Between two links of a robot arm runs a turning seam, with a row of screws beside it. A ring should cover both. 3,000 a year.

- Measured along the axis, the seat is 112.8 mm across. From 0 to 13.8 mm it belongs to the link with the screws, whose heads lie below the surface. That link's skin ends at 0 mm; the arm has two such seams, and the skin is 114.4 mm across at one and 115 mm at the other.
- The seam is open from 13.8 to 14.3 mm.
- From 14.3 to 16.3 mm the seat belongs to the other link, which turns up to 150°/s against the first. At 16.3 mm its 116 mm skin begins.
- An elastic ring, 4.3 mm wide with a free bore of 112.9 mm, is stretched over the seam's end and holds the cover down.
- The ring goes on after the links are joined, and comes off for service.
- No grease outside; dust and water, -10 to 50 °C.

The ring stays with one link and rubs on the other, dry, at about 0.15 m/s. PTFE slides without grease and is soft enough to be opened and laid into its seat. It is turned from tube, as the plain round section needs no mould.

It is 15.8 mm wide: it covers the screws and the seam, runs 1.5 mm onto the turning link, and stops 0.5 mm before that link's skin. The bore is 112.84 mm, just over the seat, so the elastic ring presses it lightly rather than clamping it. That is at 20 °C. PTFE grows and shrinks about five times as much as the aluminium links: at 50 °C the bore is some 0.4 mm wider than the seat, and at -10 °C a plain cut gapes by about 1 mm. In the heat the ends of a plain cut butt, and the elastic ring cannot hold the cover down. The ring is then 0.4 × π = 1.3 mm too long, so a piece must come out at the cut.

Outside it is 116 mm across, level with the turning link's skin; above the other link's skin it stands 0.8 mm at one seam and 0.5 mm at the other. The last 4.5 mm are turned down to 114.4 mm. The elastic ring sits in that step, stretched by 1.5 mm, and cannot creep toward the screws. The wall is 1.58 mm, and 0.78 mm under the step.

The fitter opens the ring with one slanted knife cut, since it cannot pass over the skins whole. A second cut beside the first must take out 2 mm, so that the ends do not meet at 50 °C and the elastic ring still draws the cover onto its seat. At -10 °C the gap is about 3 mm. It goes between two screws, so that it bares none, and the elastic ring bridges it over the seam.

The part in build123d (millimetres):

```python
"""Large slide ring. Lies over the turning seam and the sleeve's screws; the seam ring sits in its step."""

from dataclasses import dataclass
from build123d import *

SEAM_GAP = 0.5
SEAM_LIP = 2  # length of the seat on the turning link; the ring stops SLIDE_RING_PLAY short of its end
NECK_OVER = 0.8  # its seat runs past the sleeve's floor, to clear the countersink
SLIDE_RING_WALL, SLIDE_RING_STEP, SLIDE_RING_PLAY = 1.6, 0.8, 0.5
SEAM_RING_WIDTH = 4.5
SEAM_CORD = 1
SEAL_GROOVE_WIDTH = 1.5
FLOOR_WIDTH = 6.5  # the ledge on which an output flange seats
PLATE_PILOT = 2
RUNNING_GAP = 0.75  # on both sides of the motor encoder's ring; the lengths that set it take 0.45 at most
SET_GAP = 0.5  # under the output encoder's ring, which is set on a feeler gauge
ENCODER_HEIGHT = 6
CARRIER_FLANGE = 1.5
CARRIER_RIM = 3.5
BOARD = 1.6
MOSFET_HEIGHT = 1
GAP_PAD_SQUEEZED = 2
GROMMET_WALL = 0.9


@dataclass(frozen=True)
class Size:
    """A joint module. Its z is the joint's axis, with the cap up; the side branch leaves the origin along +x."""

    name: str
    r: float
    front: float  # origin to the turning seam
    top: float  # origin to the cap's face
    rim: float  # origin to the slanted rim, on the axis
    cap_edge: float
    cap_facet: float  # where the cap's face falls away from the branch; 0 for none
    pillar_r: float
    pillar_count: int
    wall: float
    neck: float  # depth of the sleeve that takes the output flange
    sleeve_r: float
    sunk: float  # the circular spline's face, below the sleeve's end
    seal: float  # width of the joint seal, and height of the collar on which it runs
    seam_screw: tuple  # thread, length, count
    gear: int  # catalogue size
    gear_r: float
    gear_length: float
    spline_r: float
    spline_length: float
    cup_r: float
    gear_screw: tuple  # thread, length, count, radius
    spline_screw: tuple
    plate_screw: tuple
    brake_screw: tuple
    bearing_plate: float
    brake_plate: float
    stator_r: float
    rotor_r: float
    stack: float
    end_turns: float
    bearing: tuple  # bore, outside, width, outside of the inner ring
    rotor_bore: float
    shaft_bore: float
    drive_seat: float  # under the wave generator and the brake's hub
    tip_seal: tuple  # shaft, outside, width
    plate_seal: tuple
    tube: tuple  # outside, bore
    tube_bearing: tuple
    brake_r: float
    brake_length: float
    encoder_r: float
    heat_boss: tuple  # length and width, under the row of MOSFETs
    pillars: tuple  # under the board, under the cap, under the tie bridge
    grommet: float  # its bore
    way: float  # width of the cable way on the branch's side

    room_r = property(lambda s: s.r - s.wall)
    neck_r = property(lambda s: s.r - SLIDE_RING_WALL)
    collar_r = property(lambda s: min(s.sleeve_r - 1, s.gear_r - 3))
    o_ring_bore = property(lambda s: 2 * (s.sleeve_r - SEAM_CORD))
    dowel_r = property(lambda s: s.sleeve_r - FLOOR_WIDTH / 2)
    pilot_r = property(lambda s: s.stator_r - 1)
    board_r = property(lambda s: s.room_r - 0.6)
    lead_r = property(lambda s: s.stator_r - 3)
    way_x = property(lambda s: s.stator_r - 6)
    notch_x = property(lambda s: s.stator_r - 2)
    carrier_r = property(lambda s: s.pillar_r - 4)
    heat_y = property(lambda s: s.encoder_r + 1 + s.heat_boss[1] / 2)
    bridge_x = property(lambda s: s.encoder_r + 4)
    seam_screw_z = property(lambda s: s.seam_screw[0] + 1)
    grommet_r = property(lambda s: s.grommet / 2 + GROMMET_WALL)
    head_angle = property(lambda s: 360 / s.pillar_count)
    z_sleeve = property(lambda s: -s.front - SEAM_GAP)
    z_flange = property(lambda s: s.z_sleeve - s.neck)
    z_spline = property(lambda s: s.z_sleeve - s.sunk)
    z_groove = property(lambda s: s.seal - s.front - SEAL_GROOVE_WIDTH)
    z_gear = property(lambda s: s.z_spline + s.spline_length)
    z_hat = property(lambda s: s.z_gear + s.gear_length)
    z_shoulder = property(lambda s: s.z_hat + s.bearing_plate)
    z_stack = property(lambda s: s.z_shoulder + 1 + s.end_turns)
    z_rear_bearing = property(lambda s: s.z_stack + s.stack + s.end_turns + 1)
    z_deck = property(lambda s: s.z_rear_bearing + PLATE_PILOT)
    z_brake = property(lambda s: s.z_deck + s.brake_plate)
    z_rim = property(lambda s: s.z_brake + CARRIER_RIM)
    z_encoders = property(lambda s: s.z_brake + s.brake_length + RUNNING_GAP + ENCODER_HEIGHT)
    z_tube_bearing = property(lambda s: s.z_encoders + RUNNING_GAP)
    z_carrier = property(lambda s: s.z_tube_bearing + s.tube_bearing[2])
    z_tube_end = property(lambda s: s.z_carrier + SET_GAP + ENCODER_HEIGHT + 0.5)
    z_board = property(lambda s: s.z_rim + CARRIER_FLANGE + s.pillars[0])
    z_pad = property(lambda s: s.z_board - MOSFET_HEIGHT - GAP_PAD_SQUEEZED)
    z_bridge = property(lambda s: s.z_carrier + s.pillars[2])
    z_boss = property(lambda s: s.z_board + BOARD + s.pillars[1])


LARGE = Size("Large", r=58, front=63, top=93, rim=48.5, cap_edge=7, cap_facet=30, pillar_r=48, pillar_count=4,
             wall=4, neck=13, sleeve_r=52, sunk=2, seal=4.5, seam_screw=(4, 10, 16),
             gear=25, gear_r=55, gear_length=22, spline_r=42.5, spline_length=12, cup_r=31,
             gear_screw=(4, 35, 12, 51), spline_screw=(4, 25, 16, 38.5), plate_screw=(3, 16, 4, 48), brake_screw=(3, 20, 3, 32),
             bearing_plate=5, brake_plate=7.5, stator_r=42.5, rotor_r=26, stack=23, end_turns=6,
             bearing=(25, 37, 7, 28.8), rotor_bore=28, shaft_bore=19, drive_seat=24, tip_seal=(22, 28, 4), plate_seal=(25, 32, 4), tube=(18, 14),
             tube_bearing=(17, 23, 4, 19.2), brake_r=36, brake_length=16, encoder_r=17, heat_boss=(42, 8), pillars=(30, 28, 25), grommet=4.2, way=20)


def section(*corners):
    """The half section of a round piece, from corners (r, z) or (r, z, chamfer)."""
    points = []
    for before, corner, after in zip(corners[-1:] + corners[:-1], corners, corners[1:] + corners[:1]):
        here = Vector(corner[:2])
        points += [here + (Vector(other[:2]) - here).normalized() * corner[2] for other in (before, after)] if len(corner) == 3 else [here]
    with BuildSketch(Plane.XZ, mode=Mode.PRIVATE) as sketch:
        Polygon(*points, align=None)
    return sketch.sketch


size = LARGE

width = NECK_OVER + size.neck + SEAM_GAP + SEAM_LIP - SLIDE_RING_PLAY
inner, step = size.neck_r + 0.02, size.r - SLIDE_RING_STEP
with BuildPart() as ring:
    revolve(section((inner, 0), (size.r, 0), (size.r, width - SEAM_RING_WIDTH), (step, width - SEAM_RING_WIDTH), (step, width), (inner, width)), Axis.Z)

result = ring.part
```
